A removable hatch closes a drone's belly. This part takes the screw at its rear end.

- Datum: where the screw's axis meets the belly's outer face, on the centreline.
- Screw: M3 × 8, driven upward from outside, undone often.
- Hatch and fuselage skin: both 1.15 mm thick. The hatch ends 10 mm aft of the datum, and the skin carries on from there. Both rise about 0.6 mm at 14 mm off the centreline.
- Bulkhead: a flat, upright face 27 mm aft. Its solid rim reaches 17 mm above the belly's outer face.
- Load: 10 N downward on the screw.
- Outdoors, -10 to 45 °C; 60 a year.

The screw stands 27 mm ahead of the only solid face, so the part is a short bracket bonded to the bulkhead. I print it in PA12, because its underside must follow the belly's curve.

It is 28 mm wide and 35 mm long, and reaches 8 mm ahead of the screw. Its top is 14 mm above the belly's outer face, so the whole end bears on the bulkhead's rim. The load brings 10 × 27 = 270 N mm, which is under 1 MPa at the root.

Nylon threads would wear under repeated opening, so a brass M3 insert 4 mm long goes in from below. It sits 0.5 mm under the surface, and the hatch closes on the nylon, not on brass. A 3.4 mm hole runs on through the top for the screw's end.

The underside lies 0.15 mm off the skin, the width of a glue line.

The model, in CadQuery:

```python
"""Rear belly lug, where it stands in the drone: x to the left, y aft, z up.

The brief's datum lies at x = 0, y = 123, z = 163.3.
"""

import math
import cadquery as cq

BOND = 0.15  # glue line
M3_HOLE = 3.4
NOSE_Y, TAIL_Y = -824, 1236
BODY_ROWS = [  # y, half width, belly, crown, fullness above and below
    (NOSE_Y, 0, 292, 292, 2, 2),
    (-800, 32, 262, 326, 2, 2),
    (-740, 63, 235, 366, 2.1, 2.1),
    (-620, 97, 202, 412, 2.4, 2.3),
    (-450, 112, 178, 431, 2.8, 2.5),
    (-200, 118, 164, 433, 3.2, 2.6),
    (150, 112, 164, 422, 3.2, 2.6),
    (550, 92, 183, 394, 2.9, 2.5),
    (950, 72, 217, 373, 2.4, 2.3),
    (TAIL_Y, 55, 256, 366, 2, 2),
]
BODY_WALL, BODY_DRAFT = 1.15, 1.5
LINING = BODY_WALL + BOND  # frames lie this far under the outer face
BELLY_SCREWS = (-120, 123)
WING_FRAME_Y = 150


def spline(points):
    return cq.Edge.makeSpline([cq.Vector(*p) for p in points], parameters=list(range(len(points))))


def fair_curve(xs, ys):
    """The natural cubic spline through the points, as a function."""
    h = [b - a for a, b in zip(xs, xs[1:])]
    slope = [(b - a) / d for a, b, d in zip(ys, ys[1:], h)]
    m = [0.0] * len(xs)
    for _ in range(40):
        for k in range(1, len(h)):
            m[k] = (6 * (slope[k] - slope[k - 1]) - h[k - 1] * m[k - 1] - h[k] * m[k + 1]) / (2 * (h[k - 1] + h[k]))

    def value(x):
        k = min(max(sum(x > v for v in xs) - 1, 0), len(h) - 1)
        t = x - xs[k]
        return ys[k] + t * (slope[k] - h[k] * (2 * m[k] + m[k + 1]) / 6) + t * t * m[k] / 2 + t**3 * (m[k + 1] - m[k]) / (6 * h[k])
    return value


BODY_LINES = [fair_curve([math.sqrt(r[0] - NOSE_Y) for r in BODY_ROWS], [r[k] for r in BODY_ROWS]) for k in range(1, 6)]


def station(y, inset=0.0):
    """Half width, middle height, half height and fullness of the fuselage at y, inset under its face."""
    here, on = ([line(math.sqrt(v - NOSE_Y)) for line in BODY_LINES] for v in (y, y + 0.01))
    w, low, top = (here[k] + way * inset * math.hypot(1, (on[k] - here[k]) / 0.01) for k, way in enumerate((-1, 1, -1)))
    return w, (low + top) / 2, (top - low) / 2, max(here[3], 2), max(here[4], 2)


def flank(y, inset=0.0, side=1):
    """The section's half from crown to belly; both lean away from the seam by the tool's draft."""
    w, mid, h, above, below = station(y, inset)
    points = []
    for k in range(25):
        s, c = math.sin(k * math.pi / 24), math.cos(k * math.pi / 24)
        n = above if c > 0 else below
        r = (abs(s) ** n + abs(c) ** n) ** (-1 / n)
        x = w * r * s
        points.append((side * x, y, mid + (h - x * math.tan(math.radians(BODY_DRAFT))) * r * c))
    return spline(points)


def crown(y, inset=0.0, side=1):
    _, mid, h, *_ = station(y, inset)
    return mid + side * h


def stations(y0, y1, count):
    """Evenly spread, but closer toward the nose."""
    a, b = math.sqrt(y0 - NOSE_Y), math.sqrt(y1 - NOSE_Y)
    return [NOSE_Y + (a + (b - a) * k / (count - 1)) ** 2 for k in range(count)]


def body_section(y, inset=0.0):
    return cq.Wire.assembleEdges([flank(y, inset), flank(y, inset, side=-1)])


def hull(y0, y1, inset=0.0):
    """A length of the fuselage's solid form."""
    return cq.Solid.makeLoft([body_section(y, inset) for y in stations(y0, y1, 4 + round((y1 - y0) / 70))])


y = BELLY_SCREWS[1]
y0 = BELLY_SCREWS[1] - 8
y1 = WING_FRAME_Y

block = cq.Workplane("XY", origin=(0, y0, 150)).box(
    28, y1 - y0, crown(y, side=-1) + 14 - 150, centered=(True, False, False)
)
screw = cq.Workplane("XY", origin=(0, y, 150))

result = (
    cq.Workplane(obj=hull(y0 - 2, y1 + 2, LINING))
    .intersect(block)
    .cut(screw.circle(4 / 2).extrude(crown(y, LINING, -1) + 4.5 - 150))
    .cut(screw.circle(M3_HOLE / 2).extrude(70))
)
```
